A dust sensor in a robot's tail draws air through one port and blows it out through another, and the two streams must not mix on their way through a vented panel. Its face is 41 mm square and lies 3 mm behind the panel; from the middle of that face the ports, 12 x 3 mm, are at (±10, 14), and the panel's vents, 10 x 3 mm slots, at x ±10 and y −15, −9, −3 and 3. The same piece has to keep the 26 g sensor from rattling in its room, in damp and dusty air; 25 are needed a year.

Sealing and holding can be one job for a soft sheet that is thicker than its gap. Closed-cell foam of 4 mm, squeezed to 3, presses the sensor down and lets no air through itself.

I cut it 41 mm square, to the sensor's face, with two windows of 12 x 32 mm at x ±10. Each joins one port to its own vents, and the port is as wide as the window, so nothing narrows the stream there. The bar between the windows is 8 mm wide, the widest that the ports leave, and keeps exhaust out of the intake. A border of 4.5 mm seals outward; at the bottom it covers 0.5 mm of the lowest slots, which costs little air. It is a flat outline, so it is laser-cut without a die.

The part in FreeCAD (millimetres):

```python
"""Sensor seal. Closed-cell foam that holds the dust sensor down, and gives its inlet and its outlet a free way each to their own vents."""

import FreeCAD as App
import Part
from FreeCAD import Vector

SIDES = (1, -1)
SENSOR_SEAL_T = 4
DUST = (41, 12)
DUST_PORTS = [(s * 10, 14) for s in SIDES]
AIR_WAY = (12, 32)


def slab(w, h, z0, z1, at=(0, 0), r=1):
    """Upright block from z0 to z1 at (x, y), with corner radius r."""
    x, y = at
    block = Part.makeBox(w, h, z1 - z0, Vector(x - w / 2, y - h / 2, z0))
    upright = [e for e in block.Edges if e.BoundBox.ZLength > (z1 - z0) / 2]
    return block.makeFillet(r, upright)


foam = slab(DUST[0], DUST[0], 0, SENSOR_SEAL_T, r=1.5)
for x, _ in DUST_PORTS:
    foam = foam.cut(slab(*AIR_WAY, 0, SENSOR_SEAL_T, (x, 0), r=1))

result = foam
Part.show(result)
```
